- Carries one side of a pull-up bar; turned over for dips, the same part rests on a wall-bar rung. 6,000 a year.
- Heights run from the top face of a 38.1 mm square arm that butts against the post's rear face.
- Above: a rung up to 40 mm across lies against the rear face. A hook finger sits on the post's top end, 44 mm up.
- Below: a 26.9 mm round bar crosses the post, its centre 66.5 mm down. The bar's ends are already bent on a 150 mm radius, and the post must slide on over them.
- The bar's upper side is highly stretched outside the post and should carry no seam there.
- Loads: 600 N down and 61 N m of twist from the bar; no set at 1.5 times.

The bar has to pass right through, so a hollow post with a hole in both side walls suits. I saw it from 38.1 x 2.5 mm square tube in S355, the arm's own width, 146 mm long: 44 mm above the datum and 102 mm below.

The cross hole is 28 mm, centred 36 mm above the foot. On the bend the bar crosses each wall at about 7 degrees and needs some 27.4 mm, so the post slides round. In place, the bar rests on the bottom of the hole.

The foot stays open, 22 mm below the bar, so that the bar can be welded from inside the post and its stretched upper side stays free of seams. The front and rear walls are uncut at the hole and take the bar's twist at about 20 MPa.

CAD program (FreeCAD, mm):

```python
"""Post, from its foot at z = 0; the arm's top face is at z = 102.

Its rear face, on the +X side, is the roof of the dip hook.
"""

import FreeCAD as App
import Part
from FreeCAD import Vector

TUBE = 38.1
WALL = 2.5
BORE_R = 0.5
POST = 146
BAR_UP = 36  # the hole, above the post's foot
BAR_HOLE = 28  # a post slides round the bar's bend
depth = TUBE
length = POST
holes = [BAR_UP]
hole_d = BAR_HOLE
wall = WALL


def rounded_bar(x, y, z, radius):
    bar = Part.makeBox(x, y, z, Vector(-x / 2, -y / 2, 0))
    upright = [e for e in bar.Edges if abs(e.tangentAt(e.FirstParameter).z) > 0.9]
    return bar.makeFillet(radius, upright)


bore = rounded_bar(TUBE - 2 * wall, depth - 2 * wall, length, BORE_R)
bar_holes = [
    Part.makeCylinder(hole_d / 2, 2 * depth, Vector(0, -depth, z), Vector(0, 1, 0))
    for z in holes
]
tube = rounded_bar(TUBE, depth, length, wall + BORE_R).cut(bore).cut(bar_holes)

result = tube
Part.show(result)
```
